Two end housings of a chemical pump are drawn together over its barrels and PTFE head by four long members, one at each corner of a 100 x 100 mm square, which makes 2,400 a year. Each passes through 9 mm holes in the housings and a protective plastic sleeve of 8.4 mm bore between them; measured from the pump's middle, the housings' outer seats lie at 148.5 mm on both sides, and each carries a 1.6 mm washer, a stack of disc springs that is 7.5 mm high when free and 6.6 mm when tightened, and an M8 cap nut with 9.6 mm of blind thread. The tension is 2.3 kN as tightened, the nuts are retightened after heat cycles as the head creeps, and acid fumes surround the pump.

The job is steady tension between two blind nuts, so a straight bar threaded M8 at both ends does it. It is bright 304 bar, turned and passivated. Stainless steel resists traces of fumes that may creep in under sleeve and nuts, though hydrochloric acid can pit it in time.

- **Diameter:** 8 mm fits the nuts and slides through the sleeve. The thread's stress area is 36.6 mm², so 2,300 / 36.6 = 63 MPa, under a third of the yield of 304.
- **Length:** 327 mm. With the springs tightened, the nuts seat 313.4 mm apart and each end reaches 6.8 mm into its nut. That leaves 2.8 mm before the rod meets the blind end, which is the room for retightening. With the springs still free, 5.9 mm is engaged, so the nuts can be started by hand.
- **Ends:** 1 mm chamfers lead the nuts on and help the rod through the sleeve.

The part in OpenSCAD (millimetres):

```openscad
// Tie rod.

$fn = 96;

TIE_D = 8;
TIE_L = 327;
CHAMFER = 1;

// Rod along z, centred on the origin, with both ends chamfered.
rotate_extrude()
    polygon([
        [0, -TIE_L / 2],
        [TIE_D / 2 - CHAMFER, -TIE_L / 2],
        [TIE_D / 2, -TIE_L / 2 + CHAMFER],
        [TIE_D / 2, TIE_L / 2 - CHAMFER],
        [TIE_D / 2 - CHAMFER, TIE_L / 2],
        [0, TIE_L / 2]
    ]);
```
